Sixty times a year, a left-handed mecanum wheel of 100 mm needs a ring on its vehicle side to hold the inner ends of eight roller axles. Measured inward from the wheel's middle plane, the hub's 55.9 mm barrel runs through the ring up to a flange at 26 mm; M3 x 12 countersunk screws come through that flange and a retainer, 6 mm together, at eight places on a 64 mm circle. The axles cross a 79 mm circle in the middle plane, each on the radius of one of these screws, at 45 degrees to the wheel's axis and square to the radius, with their inner ends leaning counter-clockwise as seen from the wheel's outside. From each roller's middle, the tread falls from 21 mm to 13.2 mm thick at 26 mm, the core ends at 26.6 mm, a 10 x 0.5 mm washer follows, and the 6 mm axle ends at 31 mm under an M3 flanged screw. An axle end pushes towards the wheel's axis with up to 990 N, in dry rooms.

The hub centres this ring and its flange stops it, so the ring itself can stay plain: 97 mm outside, 56 mm bore and 10.5 mm thick. At 97 mm it keeps 1.5 mm inside the rolling circle.

It is 6061-T6, turned first. The roller seats are then milled on an angle plate at 45 degrees, in eight indexed positions from each face, as the notches can be reached only from the flange's side. Each seat is a pocket that narrows to 15 mm at its floor, a shallow recess that centres the thrust washer, a 6.02 mm hole for the axle, and a 9.5 mm notch whose floor stops the screw's flange.

The hole holds the axle over 3.75 mm, so the worst load gives 990 / (6 x 3.75) = 44 MPa, which this alloy bears.

Eight M3 threads go right through. The screws engage 6 mm of them, twice their diameter.

CAD program (FreeCAD, mm):

```python
"""Inner plate left. z runs outward from the wheel's middle plane, so the ring lies from z = -26 to -15.5."""

import math
import FreeCAD as App
import Part
from FreeCAD import Vector

WHEEL_D = 100
ROLLERS = 8
ROLLER_ANGLE = 45
ROLLER_D = 21
ROLLER_L = 52
ROLLER_CIRCLE = WHEEL_D - ROLLER_D
CORE_LIP_T = 0.6
CORE_END = ROLLER_L / 2 + CORE_LIP_T
WASHER_D, WASHER_T, WASHER_SUNK, ROLLER_FLOAT = 10, 0.5, 0.3, 0.15
ROLLER_SEAT = CORE_END + ROLLER_FLOAT + WASHER_T
POCKET_D, POCKET_TAPER, POCKET_L, POCKET_FLOOR = 15, 12, 17, ROLLER_SEAT - WASHER_SUNK
NOTCH_D, AXLE_END = 9.5, 31
AXLE_D = 6  # h6, as the shafting is sold
AXLE_HOLE = AXLE_D + 0.02
PLATE_D, PLATE_IN, PLATE_OUT = 97, 15.5, 26
HUB_D = 56
FLANGE_CIRCLE = 64
UP = Vector(0, 0, 1)
ALONG_X = Vector(1, 0, 0)


def polar(radius, degrees):
    return radius * math.cos(math.radians(degrees)), radius * math.sin(math.radians(degrees))


def circle_of(diameter, count, z):
    return [Vector(*polar(diameter / 2, 360 * k / count), z) for k in range(count)]


def chamfered(corners):
    """The outline through corners (r, z) or (r, z, chamfer)."""
    points = []
    for k, (r, z, *size) in enumerate(corners):
        if not size:
            points.append(Vector(r, 0, z))
            continue
        for near in (corners[k - 1], corners[(k + 1) % len(corners)]):
            share = size[0] / math.hypot(near[0] - r, near[1] - z)
            points.append(Vector(r + (near[0] - r) * share, 0, z + (near[1] - z) * share))
    return points


def half_section(corners):
    points = chamfered(corners)
    return Part.Face(Part.makePolygon(points + points[:1]))


def roller_place(k, hand):
    """Roller k in its wheel, z along its axle; hand is 1 for a right-handed wheel and -1 for a left-handed one."""
    turn = App.Placement(Vector(), App.Rotation(UP, 360 * k / ROLLERS))
    return turn * App.Placement(Vector(ROLLER_CIRCLE / 2, 0, 0), App.Rotation(ALONG_X, -ROLLER_ANGLE * hand))


def roller_seats(hand, end):
    """For one end of each axle: the roller's tapered pocket, the washer's recess, the reamed hole and the screw's notch."""
    mouth = POCKET_D / 2 + POCKET_L * math.tan(math.radians(POCKET_TAPER))
    floor = Vector(0, 0, POCKET_FLOOR)
    seat = Part.makeCone(mouth, POCKET_D / 2, POCKET_L, Vector(0, 0, POCKET_FLOOR - POCKET_L)).fuse([
        Part.makeCylinder(WASHER_RECESS_D / 2, WASHER_SUNK, floor),
        Part.makeCylinder(AXLE_HOLE / 2, POCKET_L, floor),
        Part.makeCylinder(NOTCH_D / 2, POCKET_L, Vector(0, 0, AXLE_END)),
    ])
    flip = App.Placement(Vector(), App.Rotation(ALONG_X, 0 if end > 0 else 180))
    return [seat.transformed((roller_place(k, hand) * flip).toMatrix()) for k in range(ROLLERS)]


WASHER_RECESS_D = WASHER_D + 0.1
INNER_PLATE = [(HUB_D / 2, -PLATE_OUT, 0.6), (PLATE_D / 2, -PLATE_OUT, 1), (PLATE_D / 2, -PLATE_IN, 0.5), (HUB_D / 2, -PLATE_IN, 0.3)]
INNER_PLATE_HOLES = [Part.makeCylinder(3 / 2, PLATE_OUT - PLATE_IN, at) for at in circle_of(FLANGE_CIRCLE, ROLLERS, -PLATE_OUT)]
hand = -1

plate = half_section(INNER_PLATE).revolve(Vector(0, 0, 0), UP, 360)
plate = plate.cut(INNER_PLATE_HOLES)
plate = plate.cut(roller_seats(hand, -1))

result = plate.removeSplitter()
Part.show(result)
```
